- Carries a thread reel at the side of a desk figure's head and holds the round cap that covers it.
- Datum: the seat plane outside the head, on the ear's axis; outwards is positive.
- Head: two shells that part through the axis and close round the piece. Bore 20.6 mm, wall from 0 to −1.8, its inner face sloping back to −2.15 at radius 11.3. Behind it, at −6.05, the ends of an upper and a lower rib stand 8 mm apart.
- Reel: bore 5, length 12, 16 across when full. It turns freely and lifts off outwards.
- Cap: bore 20.4, with a ring groove 0.2 deep at +3.4. Two opposite ribs inside it reach from its wall in to radius 8.75, and begin at +4.7. Inner end at +14.
- The cap must latch at almost any angle, and come off with a pull of 5 to 8 N or with a twist.
- Quantity: 60,000 a year.

Latching at almost any angle rules out a bayonet. Instead, two springy tongues carry pips that run in the cap's ring groove. ABS suits them, and moulding forms spigot, tongues and reel post in one piece.

Each tongue is 5 mm wide, about 0.9 mm thick and 8 mm long up to its pip. The pip must give 0.4 mm to pass the cap's bore: 3 × 0.9 × 0.4 / (2 × 8²) = 0.8% strain. At home it still presses 0.2 mm, which takes up the play.

The tongues' thickness sets the pull. At 0.4 mm each tongue presses 2300 × 5 × 0.9³ × 0.4 / (4 × 8³) = 1.6 N. The pip's inner flank slopes 38°, and ABS on ABS has a friction of about 0.5, so the pull is 2 × 1.6 × (0.5 + 0.77) / (1 − 0.5 × 0.77) = 7 N, within the 5 to 8 N asked for. Tongues of 1.1 mm would press 3 N each, and the cap would need 12 N, 4 N over the limit.

For the twist, two cams on the spigot's end meet the cap's ribs. They slope 35° and stand 1.2 mm high. The ribs begin 0.1 mm beyond the spigot's end, so the cap is lifted 1.1 mm.

The reel sits in the hollow spigot, its floor at −4.6, on a post of 4.5 mm. The post is cored out to avoid a thick section. A flange behind the head's wall keeps the piece from being pulled out, and two keys between the head's ribs stop it turning.

The part in CadQuery (millimetres):

```python
"""Ear spindle. z runs outwards from the ear's seat. Two pips spring into the cap's ring groove, however the cap is turned."""

import cadquery as cq
import math

WALL = 1.8
RIB = 1.1
DRAFT = 1
PLAY = 0.2  # on the diameter of a moulded bearing
SPINDLE_D = 4.6
SPINDLE_BORE = 2.6
REEL_WIDE = 12
SPIGOT_D, SPIGOT_OUT, SPIGOT_IN, EAR_PIP_AT, EAR_RIB_Z = 20.4, 4.6, 6, 3.4, 4
EAR_TONGUE, EAR_GROOVE, EAR_SET = 5, 0.2, 0.2  # the tongues' width, the cap's ring groove, and how far the pips press in it
CAM_R = (8.75, 9.8)
CAM_HIGH = 1.2
CAM_ANGLE = 35


def lean(depth, angle=DRAFT):
    return abs(depth) * math.tan(math.radians(angle))


def turned(points):
    """A closed outline of (radius, z), revolved about z."""
    return cq.Workplane("XZ").polyline(points).close().revolve(360, (0, 0, 0), (0, 1, 0))


def pin(d, root, tip, draft=0.6):
    """A drafted boss or cored hole along z, d across at its tip."""
    return turned([(0, root), (d / 2 + lean(tip - root, draft), root), (d / 2, tip), (0, tip)])


def block(u, v, w, draft):
    """u and v: sizes across at the root; w: root and tip."""
    root, tip = w
    narrower = 2 * lean(tip - root, draft)
    return (
        cq.Workplane("XY", origin=(0, 0, root))
        .rect(u, v)
        .workplane(offset=tip - root)
        .rect(u - narrower, v - narrower)
        .loft(ruled=True)
    )


EAR_FLOOR, EAR_FLANGE = 1.4 - SPIGOT_IN, (-WALL - 1.9, -WALL - 0.5)


def ear_tongues():
    """Their faces lie under the spigot's, and each pip is drawn into the floor of the cap's groove."""
    r, crest = SPIGOT_D / 2, SPIGOT_D / 2 + EAR_GROOVE + EAR_SET
    # 0.9 thick, which sets the cap's pull
    tongue = [(r - 1.12, EAR_FLOOR - 0.2), (r - 0.22, EAR_FLOOR - 0.2), (r - 0.14, EAR_PIP_AT - 0.9), (crest, EAR_PIP_AT - 0.2), (crest, EAR_PIP_AT + 0.1), (r - 0.3, SPIGOT_OUT), (r - 1.02, SPIGOT_OUT)]
    return turned(tongue).intersect(block(2 * SPIGOT_D, EAR_TONGUE, (EAR_FLOOR - 0.2, SPIGOT_OUT), draft=0.6))


def ear_gaps():
    """The tongues stand in them."""
    gap = block(6, EAR_TONGUE + 2.3, (SPIGOT_OUT, EAR_FLOOR), draft=0.6)
    return gap.translate((-SPIGOT_D / 2, 0, 0)).union(gap.translate((SPIGOT_D / 2, 0, 0)))


CAM_RUN = CAM_HIGH / math.tan(math.radians(CAM_ANGLE))


def ear_cams():
    top = SPIGOT_OUT + CAM_HIGH
    ridge = (
        cq.Workplane("XZ")
        .polyline([(-CAM_RUN - 0.2, SPIGOT_OUT), (CAM_RUN + 0.2, SPIGOT_OUT), (0.2, top), (-0.2, top)])
        .close()
        .extrude(SPIGOT_D, both=True)
    )
    return ridge.intersect(turned([(CAM_R[0], SPIGOT_OUT), (CAM_R[1], SPIGOT_OUT), (CAM_R[1] - 0.1, top), (CAM_R[0] + 0.05, top)]))


r = SPIGOT_D / 2
spigot = turned([(0, -SPIGOT_IN), (r - 0.3, -SPIGOT_IN), (r - 0.2, EAR_FLANGE[0]), (r + 1.1, EAR_FLANGE[0]), (r + 1.1, EAR_FLANGE[1]), (r, EAR_FLANGE[1]),
                 (r - 0.07, SPIGOT_OUT - 0.8), (r - 0.3, SPIGOT_OUT), (CAM_R[0], SPIGOT_OUT), (r - 1.6, EAR_FLOOR), (0, EAR_FLOOR)])

# keys between the ribs of the two head shells
key = block(2 * EAR_RIB_Z - PLAY, RIB, (-SPIGOT_IN, -SPIGOT_IN - 1.3), draft=DRAFT)

result = (
    spigot.cut(ear_gaps())
    .union(ear_tongues())
    .union(ear_cams())
    .union(key.translate((0, -3, 0)))
    .union(key.translate((0, 3, 0)))
    .union(pin(SPINDLE_D - 0.1, EAR_FLOOR, EAR_FLOOR + REEL_WIDE + 2.5))
    .cut(pin(SPINDLE_BORE - 0.2, EAR_FLOOR + REEL_WIDE + 2.5, EAR_FLOOR, 0.5))
)
```
